- Task: keep dust and cleaning water out of the brake and encoder under a printed nylon cover on a wheel drive.
- Cover's rim, seen from the drive's axis: a circle 73 mm across, joined to a straight-sided nose 33 mm wide that reaches 58 mm from the axis. The rim is 2.5 mm wide all the way round.
- Opposite face: under the circle, the flat end of an aluminium housing, 76 mm across; under the nose, a powder-coated steel plate flush with it. A groove up to 0.8 mm deep runs round the joint between them.
- Gap: three ears seat the cover on the plate and leave 1.4 mm between the rim and that face.
- The recess in the ears leaves 1 mm free outside the rim.
- The cover is taken off for service and put back.
- Quantity: 200 a year.

The cover seats on its ears, so the gap stays at 1.4 mm however hard the screws are turned. The seal must fill it with little force, as a printed rim between three screws would bow under a hard rubber. Closed-cell foam is soft and doesn't soak up water.

A 2 mm sheet is squeezed by 0.6 mm, or 30 %. That leaves something for an uneven rim. The groove is deeper than that: over it the gap is up to 2.2 mm, so the foam alone ends up to 0.2 mm short of its bottom, and water can creep in along it on both sides of the nose. Before the cover is first fitted, the groove is therefore filled flush with elastic sealant all the way under the nose and 5 mm beyond it on each side. The gap there is then 1.4 mm too, and the foam is squeezed by the same 30 %. The sealant cures before the cover goes on, so that the foam doesn't stick to it. It stays in place when the cover is taken off, and is renewed only when the housing has been out of the plate. Tightness where the nose crosses it still has to be tested.

The gasket is one closed ring that follows the circle and the nose, so there is no joint to leak. It is 3.5 mm wide, 0.5 mm more than the rim on each side, and covers the rim even if it is stuck on slightly askew. The outer edge still keeps 0.5 mm from the ears' recess.

It is laser cut from flat sheet, which needs no die for 200 pieces a year.

The model, in build123d:

```python
"""Drive gasket. Closed-cell foam under the drive cover's whole rim, drawn unsqueezed.

z runs along the drive's axis: the housing's flat end is at z = -50, and the cover lies below it. The nose points to -y.
"""

from build123d import *

HOUSING_BACK = -50
HOOD_D = 73
HOOD_WALL = 2.5
HOOD_NOSE = 58
HOOD_NOSE_W = 33
GASKET_T = 2  # too thin to reach the bottom of the groove round the housing, which is filled with sealant under the nose
GASKET_OVER = 0.5
DOWNWARD = (Align.CENTER, Align.MAX)


def hood_outline(inset):
    with BuildSketch() as outline:
        Circle(HOOD_D / 2 - inset)
        Rectangle(HOOD_NOSE_W - 2 * inset, HOOD_NOSE - inset, align=DOWNWARD)
    return outline.sketch


with BuildPart() as gasket:
    with BuildSketch(Plane.XY.offset(HOUSING_BACK)):
        add(hood_outline(-GASKET_OVER))
        add(hood_outline(HOOD_WALL + GASKET_OVER), mode=Mode.SUBTRACT)
    extrude(amount=-GASKET_T)

result = gasket.part
```
